Cardboard dust must stay out of a 7 mm slot that runs the length of an air cylinder's flat top. Design the outer cover. Magnet strips beside the slot, reaching 6.4 mm from its centre line, hold the cover down. A carriage moving at up to 2 m/s lifts it 4.9 mm over a 64 mm web, on 45 mm radii, through a passage 13.6 mm wide.

At each end it is clamped in a cap by an M3 screw through its centre line, 607 mm from the barrel's middle; the caps have room for it out to 615 mm. It carries no air pressure, and it must be possible to pull it straight before the screws are tightened. One is used per cylinder, 5,000 a year.

With no pressure to hold, this strip is sized by bending. In 0.15 mm stainless 301, a 45 mm radius gives 193,000 x 0.15 / (2 x 45) = 320 MPa, which hard-rolled strip takes elastically; twice the thickness would double it. Hard rolling also makes this steel magnetic, so the magnet strips can hold it.

The width of 13 mm covers the slot and both magnet strips, and leaves 0.3 mm a side in the carriage's passage. Slit strip is cut to length and pierced, with no forming, since the bow over the web travels with the carriage and the strip must spring back flat.

The two holes are 4.5 mm for M3 screws. That leaves 0.75 mm of movement each way for pulling the strip straight. It ends 613 mm from the barrel's middle, 6 mm past each screw.

CAD program (CadQuery, mm):

```python
"""Cover band. As it lies in the cylinder: bowed elastically over the web.

x = 0 is the carriage's middle, which puts the barrel's middle at x = 411; z = 0 is the bore's axis, 27 below the barrel's top.
"""

from math import copysign, cos, radians, sin
import cadquery as cq

LENGTH = 1250
CARRIAGE_X = -411  # where the carriage stands, from the middle of the barrel
SIDES = (1, -1)
CAP_L = 31
BARREL_HALF = LENGTH / 2 - CAP_L
BARREL_TOP = 27
WEB_HALF = 32
COVER_BAND_W, COVER_BAND_T, COVER_BAND_IN_CAP, COVER_BAND_HOLE = 13, 0.15, 19, 4.5
COVER_BAND_RUN = dict(level=BARREL_TOP, rise=4.9, radius=45, angle=15)
OUTER_CLAMP_X = 13


def half_band(end, level, rise, radius, angle):
    """The band from the web's middle out to x = end; level, rise and radius are those of its underside."""
    out = copysign(1, end)
    s, c = sin(radians(angle)), cos(radians(angle))
    straight = (rise - 2 * radius * (1 - c)) / s
    inner, outer = radius - COVER_BAND_T, radius + COVER_BAND_T
    land_x = out * (WEB_HALF + 2 * radius * s + straight * c)
    return (
        cq.Workplane("XZ")
        # underside, outwards
        .moveTo(0, level + rise)
        .lineTo(out * WEB_HALF, level + rise)
        .tangentArcPoint((out * radius * s, -radius * (1 - c)))
        .line(out * straight * c, -straight * s)
        .tangentArcPoint((out * radius * s, -radius * (1 - c)))
        .lineTo(end, level)
        # top, back to the middle
        .lineTo(end, level + COVER_BAND_T)
        .lineTo(land_x, level + COVER_BAND_T)
        .tangentArcPoint((-out * inner * s, inner * (1 - c)))
        .line(-out * straight * c, straight * s)
        .tangentArcPoint((-out * outer * s, outer * (1 - c)))
        .lineTo(0, level + rise + COVER_BAND_T)
        .close()
        .extrude(COVER_BAND_W / 2, both=True)
    )


def band_ends(in_cap):
    return [side * (BARREL_HALF + in_cap) - CARRIAGE_X for side in SIDES]


right, left = [half_band(end, **COVER_BAND_RUN) for end in band_ends(COVER_BAND_IN_CAP)]
holes = (
    cq.Workplane("XY")
    .workplane(offset=BARREL_TOP)
    .pushPoints([(x, 0) for x in band_ends(OUTER_CLAMP_X)])
    .circle(COVER_BAND_HOLE / 2)  # wider than the screws, so that the band can be drawn straight
    .extrude(COVER_BAND_T)
)
band = right.union(left).cut(holes)

result = band
```
